A wafer load port is bolted to its cabinet through a 10 mm plate. Below the port's bezel, each side edge of that plate needs a strip that finishes the front and takes the lower mounting bolts. Heights count from the plate's foot, widths from the port's middle.

- Plate: its edge is at 235 mm. The cabinet wall, 10 mm thick and tapped through, lies directly behind it, so nothing may stand out at its back.
- Mounting bolts: M8 × 30 with heads 13 mm across and 8 mm high, 220 mm from the middle, at 157 and 562 mm. They go through strip and plate into the wall, and their heads must lie below the surface.
- Plate's own holes for fixing the strip: countersunk M4 from behind, at 63 and 623 mm.
- Neighbours: a sheet cover reaches out to 203 mm; the bezel, 20 mm thick, starts at 661 mm. From 190 mm outward its face falls back, by 4 mm near the plate's edge.
- Load: port and pod, about 63 kg on six such bolts.
- In view, indoors. 240 a year.

Flat bar of 30 × 20 mm already has the section wanted, so only its length and its holes are left to make. It is sawn to 660 mm, drilled and tapped on the mill, and powder coated, as it is in view.

- **Width, 30 mm:** from the plate's edge at 235 mm inward to 205 mm, which leaves 2 mm to the cover. The bolts fall on its middle line.
- **Thickness, 20 mm:** the same as the bezel's at its thickest. Where the bezel's face falls back, the bar stands proud of it, by 1.4 mm at 205 mm and by 4 mm near the plate's edge. A counterbore 12 mm deep puts the bolt heads 4 mm below the surface, and 8 mm of metal stay under them.
- **Bolt length:** 8 mm of bar and 10 mm of plate leave 12 mm of the M8 × 30 for the wall: they fill its 10 mm of thread and stand out 2 mm behind it.
- **Length:** it ends 1 mm below the bezel, so the two never press on each other.

Two blind M4 threads in the back hold the bar to the plate before the port is mounted. The load is small: 63 × 9.81 / 6 = 103 N across each bolt.

CAD program (build123d, mm):

```python
"""Port side bar. Its origin is at its foot, on its front face and on its own middle line, 220 mm from the port's middle; y points up, z to the front.
The rows of screws are placed in the port's coordinates: x counts from the port's middle, z points up, with the plate's foot at 117, and y runs to the rear from the bar's front face."""

from typing import NamedTuple
from build123d import *

Y = Vector(0, 1, 0)
Z = Vector(0, 0, 1)
HERE = Location()
ORIGIN = Vector(0, 0, 0)
CUT = Mode.SUBTRACT
FACING_FRONT = Rot(90, 0, 0)
CAP, BUTTON, FLANGED, SUNK, GRUB = "ISO4762", "ISO7380", "ISO 7380-2", "ISO10642", "ISO4026"
PITCH = {3: 0.5, 4: 0.7, 5: 0.8, 6: 1, 8: 1.25, 10: 1.5, 12: 1.75, 16: 2}
CLEAR = {3: 3.4, 4: 4.5, 5: 5.5, 6: 6.6, 8: 9}
PANEL_HOLE = 6
COUNTERBORE = {3: 6.2, 4: 8, 5: 9.5, 6: 11, 8: 14}
HEADS = {  # diameter, height, key
    CAP: {3: (5.5, 3, 2.5), 4: (7, 4, 3), 5: (8.5, 5, 4), 6: (10, 6, 5), 8: (13, 8, 6)},
    BUTTON: {3: (5.7, 1.65, 2), 4: (7.6, 2.2, 2.5), 5: (9.5, 2.75, 3), 6: (10.5, 3.3, 4)},
    FLANGED: {4: (7.6, 2.2, 2.5)},
    SUNK: {4: (8.96, 2.48, 2.5), 5: (11.2, 3.1, 3)},
    GRUB: {3: (3, 0, 1.5), 4: (4, 0, 2)},
}


class Row(NamedTuple):
    """The screws of one fastening: their heads bear at points, and their shanks run along way through grip, then into the thread."""
    kind: str
    m: int
    length: int
    points: list
    way: Vector
    grip: float

    def moved(self, place):
        return self._replace(points=[point(place, p) for p in self.points], way=heading(place, self.way))


def point(place, p=ORIGIN):
    return (place * Pos(*p)).position


def heading(place, way):
    return point(place, way) - place.position


def grid(xs, ys, zs):
    """Every point with one of these x, y and z; a single number stands for itself."""
    xs, ys, zs = ([v] if isinstance(v, (int, float)) else v for v in (xs, ys, zs))
    return [Vector(x, y, z) for x in xs for y in ys for z in zs]


def both(half, middle=0):
    return (middle - half, middle + half)


SKIN = 30
PORT_W, PORT_BOTTOM, PORT_SPLIT, PORT_FACE = 470, 117, 778, 20
PORT_T = SKIN - PORT_FACE
SIDE_BAR_W = 30
BOLT_X, BOLT_SINK = both((PORT_W - SIDE_BAR_W) / 2), 12
SIDE_BAR_AT = [Pos(x, 0, PORT_BOTTOM) * FACING_FRONT for x in BOLT_X]
UPPER_BOLTS, LOWER_BOLTS = (Row(CAP, 8, 30, grid(BOLT_X, BOLT_SINK, z), Y, SKIN - BOLT_SINK) for z in (1256, (274, 679)))
SIDE_BAR_SCREWS, BEZEL_SCREWS = (Row(SUNK, 4, 20, grid(BOLT_X, SKIN, z), -Y, PORT_T) for z in ((180, 740), 820))


def outline(corners, plane):
    """A sketch through corners (u, v) or (u, v, radius)."""
    with BuildSketch(plane) as sketch:
        Polygon(*[c[:2] for c in corners], align=None)
        for u, v, *radius in corners:
            if radius and radius[0]:
                fillet(sketch.vertices().sort_by_distance((u, v, 0))[0], radius[0])
    return sketch.sketch


def prism(corners, span, axis=Z, mode=Mode.ADD, at=HERE):
    """Extrudes corners over a span of the axis; they are (x, y) along Z, (x, z) along Y and (y, z) along X."""
    plane = Plane.XY if axis == Z else Plane.XZ if axis == Y else Plane.YZ
    sketch = outline(corners, Plane(at * Pos(axis * span[0]) * plane.location))
    extrude(sketch, span[1] - span[0], dir=heading(at, axis), mode=mode)


def rect(us, vs, r=0):
    return [(us[0], vs[0], r), (us[1], vs[0], r), (us[1], vs[1], r), (us[0], vs[1], r)]


def block(xs, ys, zs, mode=Mode.ADD):
    prism(rect(xs, ys), zs, mode=mode)


def rods(points, way, d, length, mode=Mode.ADD):
    with Locations(*[Plane(p, z_dir=way).location for p in points]):
        Cylinder(d / 2, length, align=(Align.CENTER, Align.CENTER, Align.MIN), mode=mode)


def drill(points, way, d, depth):
    rods(points, way, d, depth, CUT)


def clear(row, own=HERE, sink=0):
    """Clearance holes for a row of screws, counterbored to sink above the heads' seats."""
    row = row.moved(own.inverse())
    drill([p - row.way * 0.5 for p in row.points], row.way, PANEL_HOLE if row.kind == FLANGED else CLEAR[row.m], row.grip + 1)
    if sink:
        drill(row.points, -row.way, COUNTERBORE[row.m], sink)
    if row.kind == SUNK:
        d, high, _ = HEADS[SUNK][row.m]
        with Locations(*[Plane(p, z_dir=row.way).location for p in row.points]):
            Cone(d / 2, row.m / 2, high, align=(Align.CENTER, Align.CENTER, Align.MIN), mode=CUT)


def tap(row, own=HERE, through=0):
    """Tapped holes for a row of screws: blind, or through that thickness."""
    row = row.moved(own.inverse())
    drill([p + row.way * row.grip for p in row.points], row.way, row.m, through or row.length - row.grip + 3 * PITCH[row.m])


with BuildPart() as bar:
    block(both(SIDE_BAR_W / 2), (0, PORT_SPLIT - PORT_BOTTOM - 1), (-PORT_FACE, 0))
    clear(LOWER_BOLTS, SIDE_BAR_AT[0], sink=PORT_FACE)
    tap(SIDE_BAR_SCREWS, SIDE_BAR_AT[0])

result = bar.part
```
